Two identical bars hold the side plates of a drone's nose apart and together. Datum is the centre plane; everything is the same on both sides.

- From x 17.3 to 20.2 mm each end passes through plastic, a nose plate and a cover, with 3.6 mm holes.
- An M2 × 5 screw with a 5 mm captive washer closes each end. The plastic must be held without play, and the screws mustn't work loose as it creeps.
- One bar also passes through 4.6 mm holes in the tray's walls, between x 16.2 and 17.3.
- On the other bar hangs a soft chin, with ears from x 8 to 14. From x 14 to 17.3 the nose plates' sockets surround this bar, with a bore of at least 4.65 mm. If a branch gets between the plates, each ear can load the bar with 65 N.

The aircraft is overweight already, so keep it slim. It flies in rain and from −10 to 45 °C. Yearly need: 2,000.

The bar works as a spacer and as a beam. Its body is 4.5 mm across, which slides through the tray's 4.6 mm holes, with shoulders 34.6 mm apart for the nose plates.

Beyond each shoulder a 3.4 mm spigot goes 2.85 mm through the plastic, which is 2.9 thick. The washer squeezes the plates by 0.05 mm and then seats on the metal, so creep can't slacken the screw.

Taking the support at the shoulder, the ear's load bends the bar with 65 N × 6.3 mm = 410 N mm. Over a section modulus of 8.9 mm³ that is 46 MPa, a small part of what 6061-T6 stands. Steel would weigh three times as much for strength that isn't needed.

It is turned from bar and anodised. Both ends are alike, so it can't go in the wrong way round. Each has 6 mm of M2 thread in a 7.5 mm hole, and the middle stays solid.

CAD program (FreeCAD, mm):

```python
"""Cross tie. It lies along z and starts at z = 0; the brief's centre plane is at z = 20.15, and its x runs along z."""

import math
import FreeCAD as App
import Part
from FreeCAD import Vector

M2 = 2
M2_CORE = 1.6
TIE_D = 4.5
SPIGOT_D = 3.4
NIP = 0.05
POST_THREAD, POST_DRILLED, POST_EDGE = 6, 7.5, 0.15
GIRDER_X = 16.2
GIRDER_T = 1.1
TIE_X = GIRDER_X + GIRDER_T
CHEEK_SEAT = 20.2


def tan(degrees):
    return math.tan(math.radians(degrees))


def turned(profile):
    """A solid of revolution from (radius, z) points."""
    points = [Vector(r, 0, z) for r, z in profile]
    face = Part.Face(Part.makePolygon([*points, points[0]]))
    return face.revolve(Vector(0, 0, 0), Vector(0, 0, 1), 360)


def spigot(shoulder_d, length):
    """Radius and depth, from its end to behind its shoulder."""
    r, c = SPIGOT_D / 2, POST_EDGE
    return [(r - c, 0), (r, c), (r, length), (shoulder_d / 2 - c, length), (shoulder_d / 2, length + c)]


TIE_L = 2 * (CHEEK_SEAT - NIP)
TIE_END = spigot(TIE_D, TIE_L / 2 - TIE_X)
outside = [*TIE_END, *[(r, TIE_L - depth) for r, depth in reversed(TIE_END)]]

core, length = M2_CORE / 2, outside[-1][1]
hole = [(M2 / 2, 0), (M2 / 2, POST_THREAD), (core, POST_THREAD), (core, POST_DRILLED), (0, POST_DRILLED + core / tan(59))]

result = turned([*reversed(hole), *outside, *[(x, length - z) for x, z in hole]])
Part.show(result)
```
